Inside a greased gearbox, this wheel slows a 12-tooth spur pinion by 4:1. The pinion has module 0.8, a 20° pressure angle and a profile shift of +0.35, and its axis is 24 mm away. The wheel turns at about 65 r/min in both directions and passes on up to 4.4 N m.

Positions are along the shaft from the motor's joint face. The wheel sits on a 10.02 mm seat with a 3 mm key centred at 23 mm, against a shoulder at 26.5 mm. Neighbouring gears overlap it on both sides: one side ends at 19.0 mm, the other begins at 27.3 mm. The housing leaves a round space of 41.2 mm. The gearbox is never opened for maintenance. One per gearbox makes 6,000 a year.

The pinion's 12 teeth and the 4:1 ratio fix 48 teeth. A shift of −0.35 balances the pinion's and keeps the centres at 24 mm. The tips then measure 39.4 mm, 0.9 mm a side inside the housing's space.

The neighbours leave 8.3 mm along the shaft. I give the teeth 7 mm, from 19.5 to 26.5, which keeps gaps of 0.5 and 0.8 mm. There is no room for a hub, so the wheel is a plain disc, and 6 mm of its width grips the shaft.

The tooth force is 4.4 / 0.0192 = 230 N, and the bending stress about 230 / (7 × 0.8 × 0.38) = 110 MPa. Case-hardened 16MnCr5 carries that easily and resists wear over a life without service.

The blank is turned, broached for the key and hobbed. After hardening, the bore is ground to 10 mm, for a 0.02 mm press on the seat. Lead-ins at both ends help it on.

The model, in build123d:

```python
"""Second wheel."""

import math
from build123d import *

LEAD_IN = 0.5
KEYS = {2: (6, 1.2, 1), 3: (6, 1.8, 1.4), 5: (10, 3, 2.3), 6: (14, 3.5, 2.8)}  # DIN 6885 width: length, depth in shaft, in hub
PRESSURE_ANGLE, BACKLASH = 20, 0.04
WHEEL_2 = (0.8, 48, -0.35, 0)
FACE_2 = (19.5, 26.5)
SEAT_2_D = 10


def polar(radius, angle):
    return radius * math.cos(math.radians(angle)), radius * math.sin(math.radians(angle))


def lean(length, angle):
    return length * math.tan(math.radians(angle))


def pitch_d(gear):
    module, teeth, _, helix = gear
    return module * teeth / math.cos(math.radians(helix))


def tip_d(gear):
    return pitch_d(gear) + 2 * gear[0] * (1 + gear[2])


def root_d(gear):
    return tip_d(gear) - 4.5 * gear[0]


def twist(gear, length):
    """Degrees by which a helical tooth turns over that length."""
    return math.degrees(lean(length, gear[3]) / (pitch_d(gear) / 2))


def chamfered(outline):
    """A turned outline as (radius, place) points, with its chamfers cut."""
    corners = [Vector(corner[0] / 2, corner[1]) for corner in outline]
    points = []
    for k, corner in enumerate(corners):
        if len(outline[k]) == 3:
            points += [corner + (corners[n % len(corners)] - corner).normalized() * outline[k][2] for n in (k - 1, k + 1)]
        else:
            points.append(corner)
    return [(point.X, point.Y) for point in points]


def half_section(outline, plane=Plane.XY):
    """The sketch to revolve about that plane's normal."""
    with BuildSketch(Plane(plane.origin, plane.x_dir, -plane.y_dir)) as sketch:
        Polygon(*chamfered(outline), align=None)
    return sketch.sketch


def inside(outline, plane=Plane.XY):
    """The sketch between an outline and its axis: a shaft, or what a boring tool takes."""
    return half_section([(0, outline[0][1]), *outline, (0, outline[-1][1])], plane)


def seat(diameter, face, depth):
    """A bore that enters at a face, with its lead-in; depth is signed."""
    way = math.copysign(LEAD_IN, depth)
    return [(diameter + 2 * LEAD_IN, face), (diameter, face + way), (diameter, face + depth)]


def keyway(width, diameter):
    """The section of a hub's keyway, on its +x side."""
    with BuildSketch() as sketch:
        Rectangle(diameter / 2 + KEYS[width][2], width, align=(Align.MIN, Align.CENTER))
    return sketch.sketch


def tooth_gaps(gear, start, end, level):
    """What the hob takes between start and end. At that level a gap lies on the x axis."""
    module, teeth, shift, helix = gear
    normal = math.radians(PRESSURE_ANGLE)
    pressure = math.atan(math.tan(normal) / math.cos(math.radians(helix)))
    base, root, tip = pitch_d(gear) / 2 * math.cos(pressure), root_d(gear) / 2, tip_d(gear) / 2 + 0.1
    half = (math.pi / 2 - 2 * shift * math.tan(normal)) / teeth + BACKLASH / pitch_d(gear)

    def flank(radius, side):
        roll = math.acos(min(base / radius, 1))
        return polar(radius, side * math.degrees(half + math.tan(roll) - roll - math.tan(pressure) + pressure))

    foot = root + 0.25 * module
    radii = [foot + (tip - foot) * k / 4 for k in range(5)]
    with BuildSketch(Plane.XY.offset(start).rotated((0, 0, twist(gear, start - level)))) as gap:
        with BuildLine():
            Spline([flank(radius, 1) for radius in radii])
            ThreePointArc(flank(foot, 1), (root, 0), flank(foot, -1))
            Spline([flank(radius, -1) for radius in radii])
            Polyline(flank(tip, -1), (tip + module / 2, 0), flank(tip, 1))
        make_face()
    if helix:
        cut = Solid.extrude_linear_with_rotation(gap.sketch.face(), (0, 0, start), (0, 0, end - start), twist(gear, end - start))
    else:
        cut = Solid.extrude(gap.sketch.face(), (0, 0, end - start))
    return [Rot(Z=360 * k / teeth) * cut for k in range(teeth)]


def rim(gear, face):
    return [(tip_d(gear), face[0], 0.3), (tip_d(gear), face[1], 0.3)]


def bore(diameter, start, end):
    """A through bore with a lead-in at each end."""
    return [*seat(diameter, start, end - start)[:2], *seat(diameter, end, start - end)[1::-1]]


WHEEL_2_OUTLINE = rim(WHEEL_2, FACE_2)
outline = WHEEL_2_OUTLINE
gear = WHEEL_2
face = FACE_2
diameter = SEAT_2_D
key = 3

start, end = outline[0][1], outline[-1][1]
with BuildPart() as wheel:
    revolve(inside(outline), Axis.Z)
    revolve(inside(bore(diameter, start, end)), Axis.Z, mode=Mode.SUBTRACT)
    extrude(keyway(key, diameter), end, mode=Mode.SUBTRACT)
    add(tooth_gaps(gear, start, end, sum(face) / 2), mode=Mode.SUBTRACT)

result = wheel.part
```
